Behind a chuck's plunger, this ring traps the collar of a rotating nut and carries the drawtube's full 34.3 kN pull. The datum is its front face, which seats on the plunger's back.

- Plunger: centring skirt with a 114 mm bore, 11 mm long. Eight M8 threads on a 96 mm circle, 15° either side of four lines midway between the jaws.
- Nut: barrel 70 mm, collar 76 mm; it turns when being set.
- Four jaw hooks, 30 mm wide, reach 4 mm behind the datum at one end of travel, from 44 mm radius outward.
- On one midway line the ring must house a 4 mm ball, its 4 mm spring and an M5 x 6 set screw, pressing on the nut 6 mm behind the datum.
- Its back must strike a fixed plate 12 mm behind the datum as the rear stop; nothing may project. 1,000 a year.

Eight screws share 34.3 kN, 4.3 kN each, and the collar bears on a narrow inner edge. Tempered 42CrMo4 suits both. The ring is turned from tube, and its rim and seating face are ground.

It is 12 mm thick and 113.95 mm in diameter, a close fit in the skirt. The 70.2 mm bore lets the nut turn but stops its collar. Counterbores 8.5 mm deep sink the M8 heads below the back, which acts as the stop, and leave 3.5 mm of metal under each head.

Four reliefs in the front face, 34 mm wide and 4.5 mm deep, start at 42 mm radius and clear the hooks' ends by 0.5 mm.

The detent sits in one straight radial hole, 4.2 mm in diameter and tapped M5 from the rim. It runs between two screws, with about 3 mm of wall to each counterbore.

The model, in FreeCAD:

```python
"""Retaining ring."""

import math
import FreeCAD as App
import Part
from FreeCAD import Vector

JAWS = 4
JAW_ANGLES = [k * 360 / JAWS for k in range(JAWS)]
BETWEEN = 45  # midway between two jaws: the detent's line, and the middle of each pair of screws
SLIP = 0.1  # turned slip fits
EDGE = 0.5  # broken edges
RING_D, RING_T, RING_PLAY = 114, 12, 0.05
RING_PCD = 96
RING_HOLE = 9
RING_CBORE = 14
RING_CBORE_DEEP = 8.5
RING_ANGLES = [a + BETWEEN + side for a in JAW_ANGLES for side in (-15, 15)]
RELIEF_X, RELIEF_W, RELIEF_DEEP, RELIEF_R = 42, 34, 4.5, 5.5  # room for the hooks' ends
NUT_D = 70
DETENT_Z, DETENT_HOLE, DETENT_M, DETENT_TAP = -6, 4.2, 5, 9


def polar(r, angle):
    return r * math.cos(math.radians(angle)), r * math.sin(math.radians(angle))


def circle_of(pcd, angles):
    return [polar(pcd / 2, a) for a in angles]


bottom = Vector(0, 0, -RING_T)
ring = Part.makeCylinder((RING_D - RING_PLAY) / 2, RING_T, bottom)
ring = ring.cut(Part.makeCylinder(NUT_D / 2 + SLIP, RING_T, bottom))
ring = ring.makeChamfer(EDGE, [e for e in ring.Edges if isinstance(e.Curve, Part.Circle)])

relief = Part.makeBox(RELIEF_W, RELIEF_W, RELIEF_DEEP, Vector(RELIEF_X, -RELIEF_W / 2, -RELIEF_DEEP))
upright = [e for e in relief.Edges if e.BoundBox.ZLength > RELIEF_DEEP / 2]
relief = relief.makeFillet(RELIEF_R, upright)
ring = ring.cut([relief.rotated(Vector(0, 0, 0), Vector(0, 0, 1), a) for a in JAW_ANGLES])

for x, y in circle_of(RING_PCD, RING_ANGLES):
    foot = Vector(x, y, -RING_T)
    ring = ring.cut(Part.makeCylinder(RING_HOLE / 2, RING_T, foot))
    ring = ring.cut(Part.makeCylinder(RING_CBORE / 2, RING_CBORE_DEEP, foot))

rim = Vector(*polar(RING_D / 2, BETWEEN), DETENT_Z)
inward = Vector(*polar(-1, BETWEEN), 0)
ring = ring.cut(Part.makeCylinder(DETENT_HOLE / 2, (RING_D - NUT_D) / 2 + 1, rim, inward))
ring = ring.cut(Part.makeCylinder(DETENT_M / 2, DETENT_TAP, rim, inward))

result = ring
Part.show(result)
```
